- Protects walls, doorposts and the lower corners of a heavy steel cabinet that is rolled about.
- Needed: 120,000 a year, one design for all four corners.
- Datum: the vertical edge of the steel corner, at mid-height of a rim 38 high.
- Each of the two faces has M4 threads at 13 and 64 from the edge, at mid-height. Countersunk heads, 7.5 across.
- Doors swing just above the rim, so nothing may stand higher than it.
- Load: 250 N pushed against a wall or post, at any point.
- Damp concrete, oil, cold garages.

Knocks, oil and damp suit polypropylene, and 120,000 a year pays for an injection mould. It grows more brittle in frost, so knocks in the cold are to be tested. The part is a hollow L, 37 high, standing 13 proud, with arms that reach 90 along each face. Its outer edges are rounded at 11, so it glides off a doorpost.

The outer, top and bottom walls are 2.6 thick; the core's taper of 0.6 degrees brings the top and bottom ones to 3.3 at the corner. The mould opens along the L's diagonal, so one core hollows both arms without slides. The top and bottom faces slope by 3 degrees.

Two ribs run through the hollow, 4.5 above and below the screw line. They are 1.1 thick at the arms' ends, and the same taper makes them 2.2 to 2.4 beside the screws at 13, where the outer face may show sink marks. They reach the steel, so they take the screws' squeeze and do the work of bosses. Where they are thinnest, a 250 N push on 20 mm of them is 250 / (2 x 1.1 x 20) = 5.7 MPa.

The screw holes lie at 45 degrees to the mould's opening. They are drilled and countersunk afterwards in a jig, which costs a step but keeps the mould simple.

The part in FreeCAD (millimetres):

```python
"""Bumper. Cored along its diagonal; two ribs beside the screws stand in for bosses"""

from math import cos, hypot, radians, sin, tan
import FreeCAD as App
import Part
from FreeCAD import Vector

SINK_D, SINK_HOLE = 7.5, 5.2               # seat of a DIN 966 M4 head
BUMPER_L, BUMPER_T, BUMPER_H, BUMPER_R, BUMPER_SCREWS = 77, 13, 37, 11, (13, 64)
BUMPER_WALL = 2.6

ORIGIN = Vector(0, 0, 0)
DIAGONAL = Vector(1, -1, 0)                # normal of the plane between the two arms


def bumper_form(length, under=0):
    """The rounded L, so much under its outside."""
    depth = BUMPER_T - under
    back = BUMPER_H / 2 - under
    front = back - depth / tan(radians(87))
    radius = BUMPER_R - under
    centre = front - radius * tan(radians(87 / 2))

    def rounding(angle, side):
        a = radians(angle)
        return Vector(0, radius - depth + radius * cos(a), side * (centre + radius * sin(a)))

    bottom = [rounding(a, -1) for a in (93, 136.5, 180)]
    top = [rounding(a, 1) for a in (180, 136.5, 93)]
    section = Part.Face(Part.Wire([
        Part.LineSegment(Vector(0, 0, -back), bottom[0]).toShape(),
        Part.Arc(*bottom).toShape(),
        Part.LineSegment(bottom[2], top[0]).toShape(),
        Part.Arc(*top).toShape(),
        Part.LineSegment(top[2], Vector(0, 0, back)).toShape(),
        Part.LineSegment(Vector(0, 0, back), Vector(0, 0, -back)).toShape(),
    ]))
    tip = Vector(length, 0, 0)
    end = section.translated(tip).revolve(tip, Vector(0, 0, 1), 90)
    corner = section.revolve(ORIGIN, Vector(0, 0, -1), 90)
    arm = section.extrude(tip).fuse(end)
    return arm.multiFuse([corner, arm.mirror(ORIGIN, DIAGONAL)]).removeSplitter()


drilled = True

mouth = BUMPER_L + BUMPER_T - 0.7
narrowing = mouth * tan(radians(0.6))

# The core, drawn with its mouth on XZ and running along +Y
radius = BUMPER_R - BUMPER_WALL
x = hypot(mouth, mouth) / 2 - radius
z = BUMPER_H / 2 - BUMPER_WALL - radius
centres = Part.Face(Part.makePolygon([
    Vector(-x, 0, -z), Vector(x, 0, -z), Vector(x, 0, z), Vector(-x, 0, z), Vector(-x, 0, -z),
]))
opening = centres.makeOffset2D(radius).OuterWire
bottom = centres.makeOffset2D(radius - narrowing).OuterWire.translated(Vector(0, mouth, 0))
core = Part.makeLoft([opening, bottom], True, True)

# The ribs thicken as the core narrows
thin, thick = 1.1 / 2, 1.1 / 2 + narrowing
rib = Part.Face(Part.makePolygon([
    Vector(-mouth, 0, -thin),
    Vector(-mouth, mouth, -thick),
    Vector(-mouth, mouth, thick),
    Vector(-mouth, 0, thin),
    Vector(-mouth, 0, -thin),
])).extrude(Vector(2 * mouth, 0, 0))
hollow = core.cut([rib.translated(Vector(0, 0, h)) for h in (-4.5, 4.5)])
hollow.Placement = App.Placement(
    Vector(mouth / 2, mouth / 2, 0), App.Rotation(Vector(0, 0, 1), 135)
)
hollow = hollow.common(bumper_form(mouth, BUMPER_WALL))

bumper = bumper_form(BUMPER_L).cut(hollow)
if drilled:
    sinks = []
    for s in BUMPER_SCREWS:
        seat = Vector(s, -BUMPER_T, 0)
        inward = Vector(0, 1, 0)
        hole = Part.makeCylinder(SINK_HOLE / 2, BUMPER_WALL, seat, inward)
        head = Part.makeCone(SINK_D / 2, 0, SINK_D / 2 / tan(radians(90 / 2)), seat, inward)
        sink = hole.fuse(head)
        sinks += [sink, sink.mirror(ORIGIN, DIAGONAL)]
    bumper = bumper.cut(sinks)

result = bumper.removeSplitter()
Part.show(result)
```
